The rod carries 1.2 kN of push, and slightly less pull, from an air piston to a linkage in a dusty welding cell.
- It slides in a bronze gland of 12.7 mm bore, with a urethane seal and a wiper.
- Lower end: its shoulder clamps a 3 mm sleeve lip, bored 10 mm, against a 23.6 mm long piston. A 15 mm long jam nut follows, slotted 2.5 mm deep in its far end. Piston and nut are tapped 3/8-24; the piston's first 9.5 mm is a plain 9.6 mm bore.
- Upper end: its shoulder seats on a rod end, 126.3 mm from the lower shoulder, and is tightened to 20 N m with thread locker. The rod end is tapped 3/8-24 for 14 mm, then bored 8.5 mm to a depth of 22.5 mm.
- A 3 mm cross pin, 17 mm inside the rod end and 4.5 mm off the axis, must lock it at whatever angle the thread tightens.
- At its lowest, the upper shoulder stays 40 mm above the gland.

C45, turned, ground, hard chromed and polished to 12.64 mm over the chrome, gives the seal a smooth surface that resists grit.

The lower stem is 39 mm long, plain for its first 10 mm to centre the piston. It passes the lip and the piston and leaves 12.4 mm in the jam nut, just short of the driver's slot.

At the top, a 12 mm threaded length starts with an 8.1 mm relief, so that the shoulder seats fully. The relief is the thinnest loaded section, and tightening loads it most: 20 / (0.2 × 0.00953) = 10.5 kN on 51.5 mm² makes 204 MPa, to which the air's pull adds at most 22 MPa. About half the torque, 10 N m, also twists the relief: 16 × 10 000 / (π × 8.1³) = 96 MPa. Together that is √(226² + 3 × 96²) = 281 MPa, below the 340 MPa at which normalised C45 yields.

Beyond the thread, an 8.2 mm tip carries a ring groove, 5.6 mm in diameter and 3.6 mm wide. The cross pin passes through the groove's side. Because the groove runs all round, no hole has to be lined up or drilled at assembly. But the pin's axis lies 0.4 mm outside the tip, which leaves it 1.8 − √(1.5² − 0.4²) = 0.35 mm of room along the groove, so alone it would let the thread turn back 0.35 / 1.058 of a turn, about 120°, and go slack. The thread locker keeps the joint tight; the pin stops it from unscrewing any further.

Spanner flats, 11 mm across, end 11 mm below the upper shoulder, so they never reach the wiper.

CAD program (CadQuery, mm):

```python
"""Piston rod."""

from math import cos, degrees, radians, sin, sqrt
import cadquery as cq

STEM_D = 9.53
EDGE = 0.3  # broken edges and the mouths of holes
LEAD = 0.5  # lead-in of seats and spigots
STROKE = 38.1
BARREL_L = 75.5
REAR_T, HEAD_T = 23.5, 30
SPIGOT_H = 6
SPACER_T = 9.5
ROD_BORE = 12.7
ROD_D = ROD_BORE - 0.06
OVERTRAVEL = 1.8  # once the arm touches its stop, this takes up the toggle's play; it ends 1.1 mm short of dead centre
PISTON_L = BARREL_L - 2 * SPIGOT_H - STROKE - OVERTRAVEL
SLEEVE_LIP = 3
PIVOT_X, PIVOT_Y = -28.6, 95.3  # from the rod and the feet
STOP_X = -57
CRANK = 28.6
ARM_POSE = 5.5  # degrees open; at 0 the arm is on the work, with its clamping face parallel to the rod
PIN_PLAY = 0.03
TRACK_PLAY = 0.06
FIT_PLAY = 0.02
SLACK, GIVE, WORK_TILT = (TRACK_PLAY + 4 * PIN_PLAY + 2 * FIT_PLAY) / 2, 0.05, 4.5
LINK_CENTRES = round(-PIVOT_X / cos(radians(WORK_TILT)) + SLACK + GIVE, 2)
STOP_THROW = 1
STOP_GAP = 0.1  # under the heel when the arm is on the work, so that the stop takes none of the clamping force
ROD_END_L = 39
LOCK_PIN_AT = 17
LOCK_GROOVE_D, LOCK_GROOVE_W = 5.6, 3.6  # the pin passes through its side, at whatever angle the thread comes home
ROD_TOP_THREAD, ROD_TIP_D, ROD_TIP_END = 12, 8.2, 21
ROD_RELIEF_D, ROD_RELIEF_W = 8.1, 2
ROD_STEM_L = 39
ROD_FLATS, ROD_FLATS_L, ROD_FLATS_AT = 11, 8, 7
BOLT_HEAD_H = 5.2
Z_REAR = BOLT_HEAD_H + REAR_T
Z_HEAD = Z_REAR + BARREL_L
Z_SPACER = Z_HEAD + HEAD_T
Z_FEET = Z_SPACER + SPACER_T
Z_PIVOT = Z_FEET + PIVOT_Y


def toggle(opening):
    """With the arm so many degrees open: the arm pin's x and z, and the slide pin's z."""
    x, z = PIVOT_X + CRANK * sin(radians(opening)), Z_PIVOT + CRANK * cos(radians(opening))
    return x, z, z - sqrt(LINK_CENTRES**2 - x**2)


Z_SLIDE = toggle(ARM_POSE)[2]
ARM_CLOSED = -degrees(STOP_GAP / (PIVOT_X - STOP_X - STOP_THROW))  # with no work, on the stop
TO_CLOSED = toggle(ARM_CLOSED)[2] - Z_SLIDE
TO_OPEN = TO_CLOSED - STROKE
Z_PISTON = Z_REAR + SPIGOT_H - TO_OPEN
Z_ROD = Z_PISTON + PISTON_L + SLEEVE_LIP
ROD_L = Z_SLIDE - ROD_END_L - Z_ROD  # between its shoulders

stem, rod, tip, thread_end = STEM_D / 2, ROD_D / 2, ROD_TIP_D / 2, ROD_L + ROD_TOP_THREAD
start = stem - tip
relief, relief_end = ROD_RELIEF_D / 2, ROD_L + ROD_RELIEF_W
lock, lock_z = LOCK_GROOVE_D / 2, ROD_L + LOCK_PIN_AT

# (radius, z) points, revolved about z
body = (
    cq.Workplane("XZ")
    .polyline([
        (0, -ROD_STEM_L), (tip, -ROD_STEM_L), (stem, start - ROD_STEM_L), (stem, 0), (rod - EDGE, 0), (rod, EDGE),
        (rod, ROD_L - LEAD), (rod - LEAD, ROD_L),
        (relief, ROD_L), (relief, relief_end), (stem, relief_end),
        (stem, thread_end - start), (tip, thread_end),
        (tip, lock_z - LOCK_GROOVE_W / 2), (lock, lock_z - LOCK_GROOVE_W / 2),
        (lock, lock_z + LOCK_GROOVE_W / 2), (tip, lock_z + LOCK_GROOVE_W / 2),
        (tip, ROD_L + ROD_TIP_END - LEAD), (tip - LEAD, ROD_L + ROD_TIP_END), (0, ROD_L + ROD_TIP_END),
    ])
    .close()
    .revolve(360, (0, 0), (0, 1))
)

# spanner flats
flats = (
    cq.Workplane("XY", origin=(0, 0, ROD_L - ROD_FLATS_AT))
    .pushPoints([(0, y * (ROD_FLATS + ROD_D) / 2) for y in (-1, 1)])
    .box(ROD_D, ROD_D, ROD_FLATS_L)
)

result = body.cut(flats)
```
